Inside a robot's wrist, a spur pair speeds up the last shaft before the final reduction. You have the small gear.

It meshes with a hardened gear of module 1, 64 teeth, 20° pressure angle and 6 mm face width, at a fixed centre distance of 44 mm. It sits on the end of an 8 mm shaft with a 2 x 2 x 6 mm parallel key, whose top is 4.8 mm from the axis. The pocket round it is 28 mm across and 8 mm deep, and the gear must not touch its walls.

The motor can put 1.9 N m on your gear in either direction, reversing often, at up to 6,000 rpm. The chamber is closed. Quantity: 120 a year.

Centre distance and mate fix the teeth: 2 x 44 - 64 = 24, at module 1. The tip diameter is then 26 mm, which leaves 1 mm to the pocket all round.

At a pitch radius of 12 mm, 1.9 N m is 158 N. With a 6 mm face, to match the mate, root bending is 158 / (6 x 1 x 0.34) = 78 MPa, which is mild. Flank pressure matters more: by the Hertz formula it is about 580 MPa, reversing at speed. So the gear is 16MnCr5, turned, hobbed and case-hardened.

The bore is ground after hardening to 8.03 mm, close enough to run true and leaving a film for retaining compound. The keyway is 2.02 mm wide and reaches 5 mm from the axis, 0.2 mm above the key. That leaves 5.75 mm of steel below the tooth roots. There is no hub: at 6 mm the gear is as long as its key. Small chamfers ease it onto the shaft.

The model, in CadQuery:

```python
"""J6 spur pinion."""

import math
import cadquery as cq

WRIST_MODULE = 1
WRIST_PINION = 24
WRIST_GEAR_W = 6


def polar(r, angle):
    return r * math.cos(math.radians(angle)), r * math.sin(math.radians(angle))


BACKLASH = 0.06  # of a module


def gear_outline(module, teeth):
    """Involute teeth of 20 degrees, one of them on +x."""
    pitch = module * teeth / 2
    base, root, tip = pitch * math.cos(math.radians(20)), pitch - 1.25 * module, pitch + module

    def involute(r):
        a = math.acos(min(base / r, 1))
        return math.tan(a) - a

    def half(r):
        return math.degrees((math.pi / 2 - BACKLASH) / teeth + involute(pitch) - involute(r))

    radii = [root + (tip - root) * k / 5 for k in range(6)]
    outline = cq.Workplane("XY").moveTo(*polar(root, -half(root)))
    for k in range(teeth):
        a, b = 360 * k / teeth, 360 * (k + 1) / teeth
        outline = (
            outline
            .spline([polar(r, a - half(r)) for r in radii[1:]], includeCurrent=True)
            .threePointArc(polar(tip, a), polar(tip, a + half(tip)))
            .spline([polar(r, a + half(r)) for r in radii[-2::-1]], includeCurrent=True)
            .threePointArc(polar(root, (a + b) / 2), polar(root, b - half(root)))
        )
    return outline.close()


SMALL_PINION_KEYWAY = (2.02, 5)
SMALL_PINION_BORE = [(0, 0), (4.3, 0), (4.015, 0.3), (4.015, WRIST_GEAR_W - 0.3), (4.3, WRIST_GEAR_W), (0, WRIST_GEAR_W)]
module = WRIST_MODULE
teeth = WRIST_PINION
width = WRIST_GEAR_W
keyway = SMALL_PINION_KEYWAY

bore = cq.Workplane("XZ").polyline(SMALL_PINION_BORE).close().revolve(360, (0, 0, 0), (0, 1, 0))
key_slot = (
    cq.Workplane("XY")
    .box(keyway[1], keyway[0], width + 2, centered=(False, True, False))
    .translate((0, 0, -1))
)

result = gear_outline(module, teeth).extrude(width).cut(bore).cut(key_slot)
```
